A quarter turn of a cabinet's handle pushes a bolt up behind the door frame. You design the rod between the handle's link and the bolt's tip, 300 a year.

Heights are from the handle's axis, with the bolt drawn in. The link is a 3 mm steel plate with a slot 10 mm wide, from 42 to 58, into which the rod is welded. The link's pin sits 14 mm to the side of the rod's line. A fixed guide with a 10.5 mm bore, 28 long, is centred at 552. The plastic tip starts at 581 with a bore of 9.9 mm, 15 deep, and is secured by a 3 mm cross pin 8 mm from its start.

The stroke is 28 mm. If the bolt jams, a hard pull of 18 N m on the handle acts on it at an arm of 14.1 mm. Damp air reaches the rod.

Slot, guide and tip all suit a round 10 mm bar, so the question is whether that is strong enough. In a jam the thrust is 18 / 0.0141 = 1.3 kN. It acts 14 mm off the line and bends the rod with up to 18 N m: 18,000 / 98 = 183 MPa, plus 16 MPa along it. S235 yields at 235 MPa. An 8 mm bar would see 358 MPa in bending alone. Buckling over the 510 mm to the guide would take about 3.9 kN.

Bright-drawn bar is straight and true enough to slide in the guide and take the tip's press fit as it comes, so the rod is only sawn and drilled. It is 554 long, from 42 to 596, which fills the tip's bore. The 3 mm cross hole is 547 from the lower end.

It is zinc plated after the link is welded on.

CAD program (CadQuery, mm):

```python
"""Upper rod. z = 0 is its lower end, 42 above the handle's axis; z points up to the tip."""

import cadquery as cq

HEAD_Z = 1345
LOCK_Z = 730
ROD_D = 10
ROD_START = 42
TIP_L = 30
TIP_BORE = 15
TIP_CLEAR = 4
TIP_PIN, TIP_PIN_Z = (3, 12), 8

reach = HEAD_Z - TIP_CLEAR - LOCK_Z

seat = reach - TIP_L - ROD_START
pin_hole = (
    cq.Workplane("YZ")
    .center(0, seat + TIP_PIN_Z)
    .circle(TIP_PIN[0] / 2)
    .extrude(ROD_D, both=True)
)

result = cq.Workplane("XY").circle(ROD_D / 2).extrude(seat + TIP_BORE).cut(pin_hole)
```
